Two flat springs carry the plunger of an oxygen valve. Their rims are stacked inside a flange, and this part holds the stack in place from below.

Depths run upwards from the flange's seal face, which must sit metal to metal on a block.
- Flange: M19 x 0.75 thread to 4.55 mm, plain 18.25 mm bore to 5.7 mm, then 18 mm bore.
- Lower spring: underside at 6 mm, 17.95 mm across. Its rim is solid outside 16.3 mm diameter; its arms lie within 13.1 mm and must move freely by 0.4 mm.
- Gas leaves through a hole in the block, which reaches out to 7.9 mm from the axis and must stay uncovered.
- A mandrel keeps the plunger centred during tightening. The only access is from the seal face.
- The springs must be removable at overhaul.
- Medium: oxygen, up to 1 MPa, 5 to 50 °C.
- Yearly need: 2,000.

The stack must come apart again, so the ring screws into the flange. It is turned and threaded from 316L tube, because it sits in the oxygen.

The flange's thread stops at 4.55 mm, but the spring lies at 6 mm. The ring therefore has M19 x 0.75 on its first 3 mm only. Above that, a plain nose of 17.9 mm diameter passes the end of the thread and enters the 18 mm bore to press on the spring's rim.

The 16 mm bore supports the rim and stays clear of the moving arms. It also leaves the gas hole open, whose far edge lies on a 15.8 mm circle.

At 5.6 mm long, the ring ends 0.4 mm inside the seal face, so it can't hold the flange off the block. A slot 2 mm wide and 1 mm deep crosses the lower face. A key reaches it from the open side, and the centre stays free for the plunger.

CAD program (CadQuery, mm):

```python
"""Clamp ring. z runs upwards from its slotted lower face, which lies 0.4 mm above the flange's seal face."""

import cadquery as cq

M19_FINE = (19, 0.75, 18.25)
CHAMBER_D = 16
SPACER_BORE = 18
SPACER_D = 17.9
CLAMP_H = 5.6
CLAMP_THREAD = 3
CLAMP_SLOT_W = 2
CLAMP_SLOT_DEPTH = 1
FLANGE_L = 24.8
CLAMP_RING = [(SPACER_BORE, 0), (M19_FINE[0], 0.4), (M19_FINE[0], CLAMP_THREAD - 0.4), (SPACER_D, CLAMP_THREAD),
              (SPACER_D, CLAMP_H - 0.2), (SPACER_D - 0.2, CLAMP_H)]


def half_section(outline, bore=0):
    """The face between an outline and its bore, to be revolved about z."""
    points = [(bore, outline[0][1]), *outline, (bore, outline[-1][1])]
    return cq.Workplane("XZ").polyline([(d / 2, z) for d, z in points]).close()


clamp = half_section(CLAMP_RING, CHAMBER_D).revolve(360, (0, 0, 0), (0, 1, 0))
slot = cq.Workplane("XY").box(FLANGE_L, CLAMP_SLOT_W, CLAMP_SLOT_DEPTH, centered=(True, True, False))  # for the key

result = clamp.cut(slot)
```
